- Carries a stepper motor that drives a feed roller by toothed belt, and lets the belt be tensioned.
- Datum: the roller's axis; x toward the motor's axis, y square to it, seen from the front.
- Three posts, 10 mm across with M5 threads, end on the plate's front face at (-1.9, 46.7), (57.9, 24.9) and (36.1, -34.9).
- The motor sits behind, its axis at x 101.7, to be moved 2 mm either way along x. Flange 56.4 square and 5 thick, centring boss 38.1 x 1.6, four 5.1 through holes on a 47.14 square; the shaft points forward.
- The belt runs 14.5 in front of the plate. Its pull is 68 N, from 1.3 N m on a 19.1 mm pitch radius.
- The roller's shaft ends 7 mm in front of the plate.
- Motor mass 0.7 kg. 150 plates a year.

The whole plate moves with the motor, so the tensioning slots go at the posts and the motor stays centred in a round hole. The three slots are 5.5 mm wide with 4 mm between their end centres, which gives 2 mm each way along the belt.

A 38.3 mm hole takes the motor's boss. The motor's own holes are plain, so the plate has four M4 threads; at 5 mm thick that is seven turns.

The outline is a rough triangle round the posts, drawn out to a square end 4 mm larger than the motor on each side. At least 8 mm of metal remains round the slots.

Everything lies in one plane, so the plate is laser cut from 6061 sheet, tapped and tumbled. 68 N at 14.5 mm from its face is about 1 N m, little for 5 mm of aluminium on three posts.

The model, in build123d:

```python
"""Motor plate. The origin lies on the roller's axis and x runs along the belt; the slots let the belt be tensioned."""

from build123d import *

CUT = Mode.SUBTRACT
CLEAR = {2.5: 2.9, 3: 3.4, 4: 4.5, 5: 5.5, 6: 6.6}
BASE_H = 70
BASE_Z = 75
DECK_Z = BASE_Z + BASE_H
TAPE_T = 0.3
FILM_T = 0.1
LEDGE_H = 20.5
TAPE_Z = DECK_Z + LEDGE_H
SEAL_Z = TAPE_Z + TAPE_T + FILM_T
ROLLER_D = 60
FEED = (-43, SEAL_Z + ROLLER_D / 2)
MOTOR_POSTS = [(-25, 239), (20, 194), (-25, 149)]
MOTOR_PLATE_T = 5
BELT_ANGLE = -25
BELT_CENTRES = 101.71
STEPPER_NEMA_S = 56.4  # side of the square flange
STEPPER_NEMA_P = 47.14  # pitch of the four screw holes
STEPPER_NEMA_PILOT = 38.1  # centring boss's diameter

posts = [Vector(x - FEED[0], z - FEED[1]).rotate(Axis.Z, -BELT_ANGLE) for x, z in MOTOR_POSTS]
half = STEPPER_NEMA_S / 2 + 4
with BuildPart() as plate:
    with BuildSketch() as outline:
        Polygon((22, -46), (50, -46), (BELT_CENTRES + half, -half), (BELT_CENTRES + half, half), (10, 58), (-16, 58), (-16, 36), align=None)
        fillet(outline.vertices(), 5)
        with Locations(*posts):
            SlotCenterToCenter(4, CLEAR[5], mode=CUT)
        with Locations((BELT_CENTRES, 0)):
            Circle(STEPPER_NEMA_PILOT / 2 + 0.1, mode=CUT)
            with GridLocations(STEPPER_NEMA_P, STEPPER_NEMA_P, 2, 2):
                Circle(2, mode=CUT)
    extrude(amount=MOTOR_PLATE_T)

result = plate.part
```
